Air opens a small gas valve and a spring shuts it; design the moving piece between them, 180 a year. Heights are along its axis from the valve body's face. Its cylinder is 26 mm in bore with a floor at z = 8. Below the floor a 7 mm guide runs down to z = −5.4. A cap above has a 7 mm bore that begins at z = 21 and ends in a stop at z = 30.6, through which air comes in at 5.5 to 6 bar. The piece must lead this air under itself, seal in all three bores, and rise 0.6 mm to the stop. A spring, 20 mm outside and 16 mm inside, presses on it at z = 14 with 108 N. A plastic button with a 3.04 mm shank, 4 mm long, fits its lower end at z = −5. The air is dry.

Everything is round and the numbers are modest, so I turn piston and both stems in one piece from 303, which cuts cleanly. It is 35 mm long, from z = −5 to 30.

The net area is π/4 × (26² − 2 × 7²) = 454 mm². That gives 250 N at 5.5 bar, over twice the spring. Air enters a 2.5 mm bore in the upper stem and leaves by a 1.5 mm cross hole just under the head.

Three bores in two parts never line up exactly. So the lower stem, at 6.94 mm, and the 25.9 mm head run close, while the upper stem is 6.8 mm and touches its bore only through its seal.

O-ring grooves in head and stems squeeze a 2 mm cord by 15% and 1 mm cords by 20%: enough to seal, with little drag. A 3 mm hole in the foot holds the button by a press fit.

CAD program (CadQuery, mm):

```python
"""Valve piston. The bonnet, the part with the cylinder and the lower guide, alone guides it. The air comes down the upper stem, which touches the cap only with its O-ring, and out under the piston"""

import cadquery as cq

BONNET_H = 30
PISTON_D = 26
STEM_D = 7


def rod(d, start, end, plane="XY", at=(0, 0)):
    return cq.Workplane(plane).workplane(offset=start).moveTo(*at).circle(d / 2).extrude(end - start)


def groove(inner, outer, z0, z1):
    return cq.Workplane("XY").workplane(offset=z0).circle(outer / 2).circle(inner / 2).extrude(z1 - z0)


PISTON_Z = (9, 14)
STEM_SEALS = (3.8, 26)
STEM_GROOVE = (5.4, 1.5)
PISTON_GROOVE = (22.6, 2.65)
STEM_FOOT = -5
BUTTON_HOLE = (3, 0.5)
AIR_WAY = (2.5, 7.3)
AIR_HOLE = (1.5, 8.1)

r, s, upper, (low, high) = PISTON_D / 2 - 0.05, STEM_D / 2 - 0.03, STEM_D / 2 - 0.1, PISTON_Z
piece = (
    cq.Workplane("XZ")
    .polyline([
        (0, STEM_FOOT), (s - 0.3, STEM_FOOT), (s, STEM_FOOT + 0.6), (s, low),
        (r - 0.2, low), (r, low + 0.3), (r, high - 0.3), (r - 0.2, high),
        (upper, high), (upper, BONNET_H - 0.6), (upper - 0.3, BONNET_H), (0, BONNET_H),
    ])
    .close()
    .revolve(360, (0, 0, 0), (0, 1, 0))
)
for (root, wide), z in ((PISTON_GROOVE, (low + high) / 2), *((STEM_GROOVE, z) for z in STEM_SEALS)):
    piece = piece.cut(groove(root, PISTON_D, z - wide / 2, z + wide / 2))
button_d, button_top = BUTTON_HOLE
piece = piece.cut(rod(button_d, STEM_FOOT, button_top))
piece = piece.cut(rod(*AIR_WAY, BONNET_H))
piece = piece.cut(rod(AIR_HOLE[0], 0, STEM_D, "YZ", (0, AIR_HOLE[1])))

result = piece
```
